The last piece of a six-axis robot arm: tools are screwed to it, and a reducer turns it. Depths are behind the tool face, angles from the locating pin.
- Tool side to ISO 9409-1-31.5-4-M5: 40 mm spigot, 20 mm H7 bore, four M5 on a 31.5 mm circle from 45°, one 5 mm H7 pin hole.
- Reducer output: 40 mm across, face at 10.5 mm, 2 mm proud of its case, eight M3 threads on a 32 mm circle from 22.5°.
- A fixed ring with a 45 mm bore surrounds it, its face at 8 mm.
- Old grease must be let out along the axis.
- A 4 mm gauge marks zero at 180°, where it also enters a slot in the ring's face, 4 mm wide and with its floor at 10 mm.
- Load: 3 kg with its centre 100 mm ahead and 50 mm aside; 15.5 N m peak about the axis.
- 450 a year, with tools changed often.

Tools come and go on four M5 threads, so I choose C45 rather than aluminium, turned and then blackened.

A recess 1.5 mm deep centres the flange on the reducer's 40 mm output. Its 44 mm collar fills the fixed ring's bore with 0.5 mm all round and ends level with the ring, so the 40 mm spigot stands 8 mm free.

The two screw circles, 31.5 and 32 mm, nearly coincide. The M3 heads therefore sit between the M5 threads, in 6 mm counterbores 3.5 mm deep, with webs of 0.7 mm. That is thin, but below the counterbores the webs grow to 2 mm, beside the M5 threads and the pin hole alike. Tool screws should therefore reach 8 to 10 mm deep; beyond 10.5 mm they would press on the reducer and leave the tool loose. The M3 screws share the peak torque at only 15.5 / (8 × 0.016) = 121 N each.

An M8 thread in the floor of the 20 mm bore takes a plug and serves as the grease outlet. A 4 mm slot across the rim takes the zero gauge. It is 5 mm deep and the ring's slot reaches 10 mm, so the gauge needs a 5 mm step, outside the 44 mm collar; a straight one, laid in the ring's slot, stops against the collar.

CAD program (build123d, mm):

```python
"""Tool flange."""

from collections import namedtuple
from math import atan2, copysign, cos, degrees, dist, radians, sin, tan
from build123d import *

WRIST_LENGTH = 80
CENTRE = (0, 0)
STOCK = 2
EDGE = 0.3
LEAD_IN = 0.5
DRILL_POINT = 140
PITCH = {3: 0.5, 4: 0.7, 5: 0.8, 6: 1, 8: 1.25, 10: 1.5}
TAP_DRILL = {3: 2.5, 4: 3.3, 5: 4.2, 6: 5, 8: 6.8, 10: 8.5}
CLEAR = {3: 3.4, 4: 4.5, 5: 5.5, 6: 6.6, 8: 9}
COUNTERSINK = 9.2
Gear = namedtuple("Gear", "flange thick body output length proud case_circle case_screw out_circle out_screw out_count mouth floor cam bore key nose pilot")
GEAR_17 = Gear(62, 6, 50, 40, 26.5, 2, 56, 3, 32, 3, 8, 44, 17.5, (5, 18.5), 6, 2, (13, 4), (48, 1.2))
ZERO_KEY = 4
FLANGE_INPUT = 43
TOOL_SPIGOT, TOOL_BORE, TOOL_BORE_DEPTH, TOOL_CIRCLE, TOOL_PIN = 40, 20, 6, 31.5, 5  # ISO 9409-1-31.5-4-M5


class Side(namedtuple("Side", "u v w out")):
    """A side that is worked on: points lie along u and v, levels along w, and out says which way it faces."""

    def at(self, point, level):
        return Plane(Vector(self.u) * point[0] + Vector(self.v) * point[1] + Vector(self.w) * level, self.u, Vector(self.w) * self.out)

    def sheet(self, level):
        return Plane(Vector(self.w) * level, self.u, Vector(self.u).cross(Vector(self.v)))


X, Y, Z = (1, 0, 0), (0, 1, 0), (0, 0, 1)
TOP = Side(X, Y, Z, 1)
Flat = namedtuple("Flat", "name side level at size rise corner", defaults=(STOCK + 2, 0))
Seat = namedtuple("Seat", "name side d top floor at cored fit lead_in", defaults=(CENTRE, 0, False, True))
Slots = namedtuple("Slots", "name side width top floor lines")
Bevel = namedtuple("Bevel", "name side d top depth at angles")  # falls at 45 degrees outward from a diameter, along an arc
Holes = namedtuple("Holes", "name side kind d top depth points")
Round = namedtuple("Round", "start outside inside bell", defaults=((), 0))  # steps of (diameter, up to z); the radius of the bore's mouths


def polar(r, angle, at=CENTRE):
    return at[0] + r * cos(radians(angle)), at[1] + r * sin(radians(angle))


def circle(d, count=8, at=CENTRE, turn=0):
    """Evenly spaced points that straddle the first axis, unless they are turned."""
    return [polar(d / 2, (k + 0.5) * 360 / count + turn, at) for k in range(count)]


def outline(points, corner=0, inset=0):
    with BuildSketch() as sketch:
        with BuildLine():
            Polyline(*points, close=True)
        make_face()
        if inset:
            offset(amount=-inset, kind=Kind.INTERSECTION)
        if corner:
            fillet(sketch.vertices(), corner)
    return sketch.sketch


def oblong(size, at=CENTRE, corner=0):
    with BuildSketch() as sketch, Locations(at):
        RectangleRounded(size[0], size[1], corner) if corner else Rectangle(size[0], size[1])
    return sketch.sketch


def sector(radii, angles, corner):
    with BuildSketch() as sketch:
        with BuildLine():
            inner, outer = [CenterArc(CENTRE, r, angles[0], angles[1] - angles[0]) for r in radii]
            Line(inner @ 0, outer @ 0)
            Line(inner @ 1, outer @ 1)
        make_face()
        fillet(sketch.vertices(), corner)
    return sketch.sketch


def slots(width, lines):
    with BuildSketch() as sketch:
        for a, b in lines:
            with Locations(((a[0] + b[0]) / 2, (a[1] + b[1]) / 2)):
                SlotCenterToCenter(dist(a, b), width, rotation=degrees(atan2(b[1] - a[1], b[0] - a[0])))
    return sketch.sketch


def prism(sketch, side, start, end, draft=0, edge=0):
    """A sketch extruded from one level to another; draft narrows it on the way, edge rounds its far end."""
    way = Vector(side.w) * copysign(1, end - start)
    with BuildPart() as part:
        for face in (side.sheet(start) * sketch).faces():
            extrude(face if face.normal_at().dot(way) > 0 else -face, abs(end - start))
        if draft:
            walls = [face for face in part.faces() if abs(face.normal_at().dot(way)) < 0.01]
            add([solid.draft([f for f in solid.faces() if f in walls], Plane(Vector(side.w) * start, z_dir=way), draft) for solid in part.solids()],
                mode=Mode.REPLACE)
        if edge:
            fillet(part.edges().group_by(Axis((0, 0, 0), way))[-1], edge)
    return part.part


def spun(points, corner=0):
    """An outline of (radius, z) revolved about Z."""
    with BuildPart() as part:
        with BuildSketch(Plane.XZ) as section:
            add(outline(points))
            if corner:
                fillet([v for v in section.vertices() if v.X > 0], corner)
        revolve(axis=Axis.Z)
    return part.part


def contour(start, steps, outward):
    """The (radius, z) line of turned steps, with every outer corner chamfered."""
    points = []
    for k, (d, end) in enumerate(steps):
        r = d / 2
        before, after = (min(EDGE, round(outward * (d - steps[j][0]) / 4, 1)) if 0 <= j < len(steps) else EDGE for j in (k - 1, k + 1))
        points += [(r - outward * before, start), (r, start + before)] if before > 0 else [(r, start)]
        points += [(r, end - after), (r - outward * after, end)] if after > 0 else [(r, end)]
        start = end
    return points


def turned(shape):
    inside = contour(shape.start, shape.inside, -1) or [(0, shape.start), (0, shape.outside[-1][1])]
    return spun(contour(shape.start, shape.outside, 1) + inside[::-1])


def drilling(hole):
    """Diameter and full depth of the drill that goes first."""
    if hole.kind == "tapped":
        return TAP_DRILL[hole.d], hole.depth + 3 * PITCH[hole.d]
    if hole.kind == "tapped through":
        return TAP_DRILL[hole.d], hole.depth + 2 * PITCH[hole.d]
    if hole.kind == "reamed":
        return hole.d - 0.2, hole.depth + 1
    return hole.d, hole.depth


def cutters(cut):
    """The solids that a machined feature takes away."""
    if isinstance(cut, Flat):
        return [prism(oblong(cut.size, cut.at, cut.corner), cut.side, cut.level, cut.level + cut.side.out * cut.rise)]
    if isinstance(cut, Slots):
        return [prism(slots(cut.width, cut.lines), cut.side, cut.floor, cut.top + cut.side.out)]
    r = cut.d / 2
    if isinstance(cut, Bevel):
        ring = cut.side.at(cut.at, cut.top) * spun([(r - 1, 1), (r + cut.depth, -cut.depth), (r + 2 * cut.depth + 1, 1)])
        return [ring & prism(Pos(cut.at) * sector((r / 2, 2 * r), cut.angles, 1), cut.side, cut.top - r, cut.top + r)]
    if isinstance(cut, Holes):
        drill, deep = drilling(cut)
        point = 0 if cut.kind == "flat" else drill / 2 / tan(radians(DRILL_POINT / 2))
        mouth = [(COUNTERSINK / 2, 1), (COUNTERSINK / 2, 0), (r, r - COUNTERSINK / 2)] if cut.kind == "countersunk" else [(r, 1)]
        pilot = [(drill / 2, -cut.depth), (drill / 2, -deep)] if drill < cut.d else []
        tool = spun([(0, 1), *mouth, (r, -cut.depth), *pilot, (0, -deep - point)])
        return [cut.side.at(p, cut.top) * tool for p in cut.points]
    depth = abs(cut.top - cut.floor)
    if isinstance(cut, Seat):
        mouth = [(r + LEAD_IN, 1), (r + LEAD_IN, 0), (r, -LEAD_IN)] if cut.fit and cut.lead_in else [(r, 1)]
        section = [(0, 1), *mouth, (r, -depth), (0, -depth)]
    else:
        mouth = [(r - LEAD_IN, 1), (r - LEAD_IN, 0), (r, -LEAD_IN)] if cut.fit else [(r, 1)]
        section = [*mouth, (r, -depth), (cut.around / 2, -depth), (cut.around / 2, 1)]
    return [cut.side.at(cut.at, cut.top) * spun(section)]


def machine(cuts):
    """Takes the features from the part that is being built, one by one."""
    for cut in cuts:
        add(cutters(cut), mode=Mode.SUBTRACT)


WRIST_SCREWS = circle(GEAR_17.out_circle, GEAR_17.out_count)


def bolt_circle(d, points, top, bottom):
    return Holes("screws", TOP, "drilled", CLEAR[d], top, top - bottom + 0.1, points)


TOOL_FLANGE_BACK, TOOL_FLANGE_SEAT = FLANGE_INPUT + GEAR_17.length - WRIST_LENGTH, -3.5
TOOL_FLANGE = Round(TOOL_FLANGE_BACK - 1.5, [(TOOL_SPIGOT + 4, -8), (TOOL_SPIGOT, 0)],
    [(GEAR_17.output, TOOL_FLANGE_BACK), (TAP_DRILL[8], -TOOL_BORE_DEPTH), (TOOL_BORE, 0)])
TOOL_SCREWS, TOOL_PIN_AT = circle(TOOL_CIRCLE, 4), (TOOL_CIRCLE / 2, 0)
TOOL_FLANGE_CUTS = [
    Holes("counterbores", TOP, "flat", 6, 0, -TOOL_FLANGE_SEAT, WRIST_SCREWS),
    bolt_circle(3, WRIST_SCREWS, TOOL_FLANGE_SEAT, TOOL_FLANGE_BACK),
    Holes("tool screws", TOP, "tapped through", 5, 0, -TOOL_FLANGE_BACK, TOOL_SCREWS),
    Holes("tool pin", TOP, "reamed", TOOL_PIN, 0, 7, [TOOL_PIN_AT]),
    Holes("grease outlet", TOP, "tapped through", 8, -TOOL_BORE_DEPTH, -TOOL_FLANGE_BACK - TOOL_BORE_DEPTH, [CENTRE]),
    Slots("zero slot", TOP, ZERO_KEY, 0, -5, [(polar(TOOL_SPIGOT / 2 - 1, 180), polar(TOOL_SPIGOT / 2 + 3, 180))]),
]


def point(place, *at):
    return [round(v, 3) for v in (place * Pos(*at)).position]


shape = TOOL_FLANGE
cuts = TOOL_FLANGE_CUTS

with BuildPart() as piece:
    add(turned(shape))
    machine(cuts)

result = piece.part
```
